On each side of a drone a thumb slider locks the battery down on its seal. This part sits on the slider's stem inside the body and does the holding. Datum: the stem's centre when locked; x aft, y up, in mm.

- Stem: 5.1 long, 2.0 high, of acetal; this part is ultrasonically welded to it.
- Battery lug: top face at y -2.9, from x -2.35 to 0.15; its rear 0.6 falls away at 15 degrees. It pushes up with 3.5 N, and may start up to 0.4 too high.
- The slider moves 3.8 aft to unlock, and the lug must then be free.
- The lock must not shake open. A shelf at y -11.3 carries a hump for this: crest 0.8 high at x -0.4, front face at 50 degrees, rear slope at 7 degrees.
- The space beside the battery is 1.7 wide.
- Sand and salt water, no grease, thousands of openings.
- 100,000 a year.

It has to slide unlubricated and contain a spring, which suits acetal. All features lie in one plane, so a two-part mould without slides makes it.

The plate is 1.4 mm thick, for the 1.7 mm space, with a slot for the stem. The slot is drawn with 0.02 mm of play a side and without the weld's energy directors: small ribs that overlap the stem and melt must still be added in it. Its lower edge sits at y -2.9 and holds the lug on a flat, so the seal cannot push the lock open. The front 1.7 mm rises at 15 degrees, or 0.46 mm, and catches a lug that starts too high. Moved 3.8 mm aft, the plate clears the lug by 0.4 mm.

From the rear corner a leg runs down to a finger that points forward. Its nib stands 0.3 mm above the shelf in front of the hump, with a matching 50 degree flank, and must lift 0.5 mm to pass. On a rigid root, a finger 3.8 mm long and 1.2 mm high would strain by 6%. The leg, only 1.6 x 1 mm, bends with it and takes a share. For the same force its straight 3.8 mm lift the nib by 4.6² x 3.8 / 0.341 = 236 parts, and the finger's own bending by 3.8³ / (3 x 0.144) = 127. That leaves the finger 35% of the lift and a strain of about 2%; acetal stands 2 to 4% in frequent use. A 1 mm fillet eases the inner corner.

CAD program (CadQuery, mm):

```python
"""Lock hook. Plate on the slider's stem, drawn with the aircraft's y and z as its x and y: the brief's datum, the stem's centre, lies at x -32.05, y 53. Its ramp draws the battery down."""

import math
import cadquery as cq

GAP = 0.1  # at the seams
PACK_SEAM_Z = 50
STEM_Y = (-34.6, -29.5)
STEM_Z = (52, 54)
HOOK_T = 1.4
HOOK_RIM = 0.7
HOOK_RAMP = (1.7, 15)
LEG_Y, FINGER_Z, FINGER_T, FINGER_R = (-29.3, -27.7), (42.7, 43.9), 1, 1  # the hook's leg, its sprung finger and the fillet between them
NIB_Y = -33.1
NIB_Z = 42
NIB_W = 0.4
DETENT_ANGLE = 50


def tan(degrees):
    return math.tan(math.radians(degrees))


front, rear, foot, top = STEM_Y[0] - HOOK_RIM, STEM_Y[1] + HOOK_RIM, PACK_SEAM_Z + GAP, STEM_Z[1] + 1
(ramp, angle), (leg_front, leg_rear), (low, high) = HOOK_RAMP, LEG_Y, FINGER_Z
nib_run = (low - NIB_Z) / tan(DETENT_ANGLE)

hook = (
    cq.Workplane("XY")
    .workplane(offset=-HOOK_T / 2)
    .polyline([(front, foot + ramp * tan(angle)), (front + ramp, foot), (rear, foot), (rear, top), (front, top)])
    .close()
    .moveTo(sum(STEM_Y) / 2, sum(STEM_Z) / 2)
    .rect(STEM_Y[1] - STEM_Y[0] + 0.04, STEM_Z[1] - STEM_Z[0] + 0.04)
    .extrude(HOOK_T)
)

leg = (
    cq.Workplane("XY")
    .workplane(offset=-FINGER_T / 2)
    .polyline([
        (NIB_Y - NIB_W / 2, NIB_Z),
        (NIB_Y + NIB_W / 2, NIB_Z),
        (NIB_Y + NIB_W / 2 + nib_run, low),
        (leg_rear, low),
        (leg_rear, foot - 3),
        (rear, foot),
        (rear, foot + 0.5),
        (rear - 2.2, foot + 0.5),
        (leg_front, foot - 3),
        (leg_front, high),
        (NIB_Y - NIB_W / 2 - nib_run, high),
        (NIB_Y - NIB_W / 2 - nib_run, low),
    ])
    .close()
    .extrude(FINGER_T)
    .edges(cq.selectors.NearestToPointSelector((leg_front, high, 0)))
    .fillet(FINGER_R)
)

result = hook.union(leg)
```
